- Four of these hold a small submersible pump to the floor of a plastic bucket.
- Base plate above: 2.2 mm thick, with a plain 5 mm hole for each, at 55 x 36 mm centres. The pump's underside is 3.8 mm above the plate's top.
- A lip round the plate's edge hangs 1.5 mm below its underside and must stay clear of the floor.
- Load: the hose may tug 10 N sideways, 115 mm above the floor. The worst direction is diagonal, and it lifts one corner with 10 x 115 x √(1/72² + 1/110²) = 19 N.
- Fitted by hand on the bench, without adhesive or loose fasteners.
- Under water-based cleaner up to 35 °C, with oil, grit and metal chips on the floor.
- 80,000 a year, four for each of 20,000 pumps.

One corner may have to hold 19 N, and that sets the diameter. The cup is 21 mm across, but I count on suction only inside its flat rim, which is 1.2 mm wide. That hollow is 18.6 mm across and has 272 mm², so the cup needs 19 / 272 = 0.070 MPa, about 0.7 bar of suction. That is possible on a smooth floor, but grit or texture will leak, so it is to be tested in real buckets.

I mould it in TPE, soft enough to follow the floor and to squeeze through the plate. It must be an oil-resistant grade, as the common styrene-based ones swell in oil. The skirt thins to a 0.7 mm edge, which bends easily onto the floor.

A 5 mm neck fills the plate's hole, and its 2.2 mm length matches the plate. The head above is 7.4 mm across, so it can't slip back by itself, and its domed top leads it in. It stands 2 mm high, within the 3.8 mm under the pump. A 9 mm shoulder bears on the plate from below, 6.9 mm above the floor. Even with the cup's 3.2 mm hollow pressed flat, the plate's lip stays 6.9 - 3.2 - 1.5 = 2.2 mm up. The soft head strips out of the mould without slides.

The part in CadQuery (millimetres):

```python
"""Suction cup."""

import cadquery as cq

BASE_T = 2.2
CUP_R = 10.5
CUP_H = 6.9
CUP_NECK_D = 5


def make_suction_cup():
    neck, top = CUP_NECK_D / 2, CUP_H + BASE_T
    return (
        cq.Workplane("XZ")
        .moveTo(CUP_R - 1.2, 0)
        .lineTo(CUP_R, 0)
        .lineTo(CUP_R, 0.7)
        .radiusArc((4.5, 4.3), -18)
        .lineTo(4.5, CUP_H)
        .lineTo(neck, CUP_H)
        .lineTo(neck, top)
        .lineTo(3.7, top)
        .lineTo(3.7, top + 0.5)
        .radiusArc((1, top + 2), -4.5)
        .lineTo(0, top + 2)
        .lineTo(0, 3.2)
        .lineTo(1, 3.2)
        .radiusArc((CUP_R - 1.2, 0), 18)
        .close()
        .revolve(360, (0, 0), (0, 1))
    )


result = make_suction_cup()
```
